On top of a servo motor's frame we need a closed box that carries the power receptacle and covers the leads; it has to keep out hosed water, and 20,000 are needed a year. Taking the receptacle's upright mounting plane as datum, the flat frame top has blind M3 threads 21.5 and 50.5 mm behind it, 16.5 mm to either side, and a lead window 21 mm wide from 24.7 to 48.7 mm; an earth screw stands at 17.5 mm, and the power leads loop up to 36 mm above the frame in the front half, and the brake's leads up to 21 mm at 43 mm. The receptacle has a 38.1 mm square flange, four M3 screws on a 29.36 mm square and a 25.4 mm tail, its leads arrive with a 19 mm wide plug already fitted, the flat nitrile gasket on the frame, of 60 Shore A, is 1.5 mm thick, only 3 mm wide under the box's front wall, and wants a fifth of squeeze, and there is room up to 55 mm above the frame.

The shape has thin walls, screw slots and a side port, and at 20,000 a year that suits die casting in A380, with one slide for the port. Both sealing faces are milled and the outside is painted.

- The body is 40 wide and 39 high, just enough for the 38.1 flange. The roof's inside lies 37.7 above the frame, clear of the lead loops. The back slopes at 45 degrees.
- Walls are 2.5, but the front is 8.5. A 5 mm M3 thread with its drill point needs about 7, so the holes stay blind and cannot leak.
- The port is a rounded square of 28, which lets the 19 mm plug through.
- The frame screws sit in open slots outside the sealed room, on a 3 mm foot.
- Pads 1.2 high under the screws meet the frame and stop the 1.5 gasket at a fifth of squeeze.
- The front wall overhangs the first screws by 21.5, so those must be tightened well: 0.6 N m gives a grip of about 1,000 N each. More torque adds no squeeze once the pads meet the frame; the gasket's narrow land is what keeps the front down. Its strip of 3 by 40, at about 2 MPa, pushes up with 240 N, which takes 240 x 49 / 29 = 406 N off the 2,000 N of these two screws. A gasket as wide as the 8.5 wall would push several times harder and could lift the front.

CAD program (CadQuery, mm):

```python
"""Power box. X runs back from the receptacle's mounting plane; z = 0 is the milled underside, 1.2 above the frame."""

import math
import cadquery as cq

STOCK = 0.5  # on cast faces that are machined
DRAFT = 1.5
TAP_DRILL = {3: 2.5, 4: 3.3, 6: 5.0}
CLEARANCE = {3: 3.4, 4: 4.5, 6: 6.6}
PITCH = {3: 0.5, 4: 0.7, 6: 1.0}
SHORT_THREAD = 5
CAST_R = 0.7  # inside corners of castings
BOX_L = 54
BOX_W = 40
BOX_H = 39
BOX_BACK_H, BOX_FOOT, BOX_LEDGE, BOX_BEVEL, BOX_BEVEL_FROM = 15, 3, 1.5, 4.5, 10
BOX_WALL, BOX_FRONT_WALL = 2.5, 8.5
BOX_SCREW_XS, BOX_SCREW_Y, BOX_SLOT_W = (21.5, 50.5), 16.5, 7
BOX_SCREWS = [(x, side * BOX_SCREW_Y) for x in BOX_SCREW_XS for side in (-1, 1)]
BOX_PORT_Z = BOX_H / 2
PAD_D = 5.8
PAD_H = 1.2
SHELL_HOLES = 29.36
PORT_D = 28
PORT_R = 8


def lean(height, angle):
    return height * math.tan(math.radians(angle))


SHELL_SCREWS = [(a * SHELL_HOLES / 2, b * SHELL_HOLES / 2) for a, b in ((1, 1), (-1, 1), (-1, -1), (1, -1))]


def drilled(thread, length):
    """The depth to which the hole for a blind thread is drilled."""
    return length + 3 * PITCH[thread]


def tapped(thread, length):
    """A blind tapped hole running back from x = 0, ending in the drill's point."""
    core, depth = TAP_DRILL[thread] / 2, drilled(thread, length)
    return (
        cq.Workplane("XY")
        .polyline([(0, 0), (0, thread / 2), (length, thread / 2), (length, core), (depth, core), (depth + lean(core, 20), 0)])
        .close()
        .revolve(360, (0, 0, 0), (1, 0, 0))
    )


def creases(body, low, high):
    """The sharp edges whose middle lies between two heights."""
    faces = [(face, face.Edges()) for face in body.faces().vals()]
    sharp = []
    for edge in body.edges().vals():
        middle = edge.positionAt(0.5)
        if low < middle.z < high:
            sides = [face.normalAt(middle) for face, edges in faces if any(edge.isSame(e) for e in edges)]
            if len(sides) == 2 and math.degrees(sides[0].getAngle(sides[1])) > 10:
                sharp.append(edge)
    return sharp


def port_core(length):
    """The tapered hole for a receptacle's tail, running back from x = 0."""
    profile = cq.Sketch().rect(PORT_D, PORT_D).vertices().fillet(PORT_R)
    return cq.Workplane("YZ", origin=(-1, 0, BOX_PORT_Z)).placeSketch(profile).extrude(length + 1, taper=DRAFT)


def box_form(wall, front, bottom):
    """The wedge with its bevels and screw slots, a wall's thickness inside its skin."""
    half, top, end = BOX_W / 2 - wall, BOX_H - wall, BOX_L - wall
    ridge = BOX_L + BOX_BACK_H - wall * math.sqrt(2)  # x + z on the slope
    bevel, side_bevel = top - BOX_BEVEL + wall * 0.6, ridge - BOX_BEVEL * 1.4 + wall * 0.6
    start = front - (0 if wall else 2)
    form = (
        cq.Workplane("XY", origin=(0, 0, bottom))
        .polyline([(start, -half), (end, -half), (end, half), (start, half)])
        .close()
        .extrude(top - bottom, taper=DRAFT if wall else 1)
    )
    slope = (
        cq.Workplane("XZ")
        .polyline([(ridge + 10, -10), (ridge + 10, 50), (ridge - 50, 50)])
        .close()
        .extrude(BOX_W, both=True)
    )
    form = form.cut(slope)

    cut = [(BOX_BEVEL_FROM - 3, top + 1), (BOX_BEVEL_FROM + BOX_BEVEL + 2, bevel), (side_bevel - bevel, bevel), (BOX_L + 1, side_bevel - BOX_L - 1), (BOX_L + 1, top + 1)]
    for side in (-1, 1):
        wire = cq.Wire.makePolygon([cq.Vector(x, side * half, z) for x, z in cut], close=True)
        run = 15 / math.sqrt(2)
        tool = cq.Solid.extrudeLinear(cq.Face.makeFromWires(wire), cq.Vector(0, -side * run, run))
        form = form.cut(cq.Workplane(obj=tool))

    slot = BOX_SLOT_W + 2 * wall - 0.4 * bool(wall)
    rise = BOX_H + 2
    flare = lean(rise, 2.2 if wall else 1)
    notch = [cq.Sketch().slot(slot, slot + 2 * grow, angle=90) for grow in (0, flare)]
    corner = [
        cq.Sketch().rect(2 * (slot + grow), 2 * (slot + grow)).vertices().fillet(slot / 2 - 1 + grow)
        for grow in (0, flare)
    ]
    for x, (low, high) in ((BOX_SCREW_XS[0], notch), (BOX_SCREW_XS[1] + slot / 2, corner)):
        for side in (-1, 1):
            tool = (
                cq.Workplane("XY", origin=(x, side * (BOX_SCREW_Y + slot / 2), bottom if wall else BOX_FOOT))
                .placeSketch(low, high.moved(cq.Location(cq.Vector(0, 0, rise))))
                .loft()
            )
            form = form.cut(tool)
    return form


def box_room():
    room = box_form(BOX_WALL, BOX_FRONT_WALL, -1)
    return room.newObject(creases(room, 0, BOX_H)).fillet(CAST_R)


def box_casting():
    # the foot stands out behind the back wall
    half, heel = BOX_W / 2, BOX_L + BOX_LEDGE
    profile = (
        cq.Sketch()
        .polygon([(BOX_L - 2, -half), (heel, -half), (heel, half), (BOX_L - 2, half), (BOX_L - 2, -half)])
        .vertices(">X")
        .fillet(1)
    )
    foot = cq.Workplane("XY", origin=(0, 0, -STOCK)).placeSketch(profile).extrude(BOX_FOOT + STOCK, taper=1)
    return (
        box_form(0, -STOCK, -STOCK)
        .union(foot)
        .cut(box_room())
        .cut(port_core(BOX_FRONT_WALL + 2))
    )


# the front and the underside are milled
milled = cq.Workplane("XY").box(BOX_L + 10, BOX_W + 10, BOX_H + 10, centered=(False, True, False))
box = box_casting().intersect(milled)

under = cq.Workplane("XY", origin=(0, 0, -PAD_H)).pushPoints(BOX_SCREWS)
box = box.union(under.circle(PAD_D / 2).extrude(PAD_H))
holes = (
    cq.Workplane("XY", origin=(0, 0, -PAD_H))
    .pushPoints(BOX_SCREWS)
    .circle(CLEARANCE[3] / 2)
    .extrude(PAD_H + BOX_FOOT)
)
box = box.cut(holes)

for y, z in SHELL_SCREWS:
    box = box.cut(tapped(3, SHORT_THREAD).translate((0, y, BOX_PORT_Z + z)))

result = box
```
